Gearbox housing on top of a screw jack's square column. It turns the motion of a hand crank down into the jack's spindle.

Datum: centre of the column's upper end, z up, crank toward −y.
- Column: 55 mm square, with an M5 thread in each of its two x faces at z = −7.
- Spindle: vertical, 12 mm thick, to be guided above the column.
- Crank: 12 mm thick, along y at z = 37, to be supported on both sides of its gear.
- Two mitre gears, 32 mm across, reach back 25 mm from the crossing of their axes.
- The spindle gear's 4 mm cross pin lies along y at z = 16 and is driven in after assembly.
- Crank torque is up to 8 Nm, about 600 N at the teeth. The rig's weight bypasses this part. With the castor off the ground, the spindle, leg and castor, about 8 kg, hang on it by the spindle gear's 16 mm collar.
- A flat lid closes the top with two M4 screws.
- 160 a year; outdoor use.

With none of the rig's weight to carry, the housing mainly has to hold two shafts square to each other. The hanging castor puts 80 N on the floor through the gear's collar, 16 mm outside and 12 mm inside: 80 / 88 = 0.9 MPa, which is harmless. I mill it from 6061 in one piece, 72 mm square and 76 mm high, so all bores come from the same block.

From below, a 55.4 mm socket 14 mm deep drops over the column. Two 5.5 mm side holes let screws into its threads. From above, a 50.2 mm square room takes both gears. Between the two stays an 11.9 mm floor, reamed 12 mm to guide the spindle.

The crank's 12.1 mm bore passes both walls, each 10.9 mm thick. Even with the full 600 N on one wall the pressure is 600 / (12 × 10.9) = 4.6 MPa, which bare aluminium stands at hand speed.

A 5 mm hole in the wall opposite the crank lines up with the spindle gear's pin. The crank gear's pin goes in through the open top. The lid's M4 threads sit in two opposite corners, where the wall is thickest.

The part in OpenSCAD (millimetres):

```openscad
// Jack head. A gearbox that sits over the column's end.
//
// z counts from the ground here: the column's upper end, the brief's datum, lies at z = 570.

$fn = 96;
eps = 0.01;

COLUMN = [55, 55, 3, 5];  // width, depth, wall, corner radius
COLUMN_TOP = 570;
JACK_SHAFT = 12;
HEAD_W = 72;
HEAD_Z = [556, 632];
HEAD_ROOM = 50;
CRANK_Z = 607;
JACK_MITRE_BACK = 25;
JACK_MITRE_PIN = 21;
DRILL_POINT = 118;
M4_PITCH = 0.7;
M5_CLEARANCE = 5.5;

HEAD_SCREW_Z = COLUMN_TOP - 7;
LID_SCREW_CIRCLE = 84;
HEAD_FLOOR = CRANK_Z - JACK_MITRE_BACK - 0.1;

module oblong(width, height, radius) {
    offset(r = radius)
        square([width - 2 * radius, height - 2 * radius], center = true);
}

// A blind tapped hole down from z = 0, with the pointed hole that is drilled before the tap.
module tapped(d, depth, pitch) {
    r = (d - pitch) / 2;
    deeper = depth + 2 * pitch;
    rotate_extrude()
        polygon([
            [0, eps], [d / 2, eps], [d / 2, -depth], [r, -depth],
            [r, -deeper], [0, -deeper - r / tan(DRILL_POINT / 2)]
        ]);
}

module head_socket() {
    translate([0, 0, HEAD_Z[0] - eps])
        linear_extrude(COLUMN_TOP - HEAD_Z[0] + eps)
            oblong(COLUMN[0] + 0.4, COLUMN[1] + 0.4, COLUMN[3] + 0.4);
}

module head_room() {
    translate([0, 0, HEAD_FLOOR])
        linear_extrude(HEAD_Z[1] - HEAD_FLOOR + eps)
            oblong(HEAD_ROOM + 0.2, HEAD_ROOM + 0.2, 9);
}

module head_holes() {
    // Shaft, from the column into the room
    translate([0, 0, COLUMN_TOP - eps])
        cylinder(d = JACK_SHAFT, h = HEAD_FLOOR - COLUMN_TOP + 2 * eps);

    // Lid screws
    for (angle = [45, 225])
        rotate([0, 0, angle])
            translate([LID_SCREW_CIRCLE / 2, 0, HEAD_Z[1]])
                tapped(4, 9, M4_PITCH);

    // Crank shaft, through both walls
    translate([0, 0, CRANK_Z])
        rotate([90, 0, 0])
            cylinder(d = JACK_SHAFT + 0.1, h = HEAD_W + 2 * eps, center = true);

    // Access to the mitre gear's pin
    translate([0, HEAD_W / 2 + eps, CRANK_Z - JACK_MITRE_PIN])
        rotate([90, 0, 0])
            cylinder(d = 5, h = 12 + eps);

    // Screws into the column
    for (way = [1, -1])
        translate([way * (HEAD_W / 2 + eps), 0, HEAD_SCREW_Z])
            rotate([0, -way * 90, 0])
                cylinder(d = M5_CLEARANCE, h = 9 + eps);
}

module head() {
    difference() {
        translate([0, 0, HEAD_Z[0]])
            linear_extrude(HEAD_Z[1] - HEAD_Z[0])
                oblong(HEAD_W, HEAD_W, 5);
        head_socket();
        head_room();
        head_holes();
    }
}

head();
```
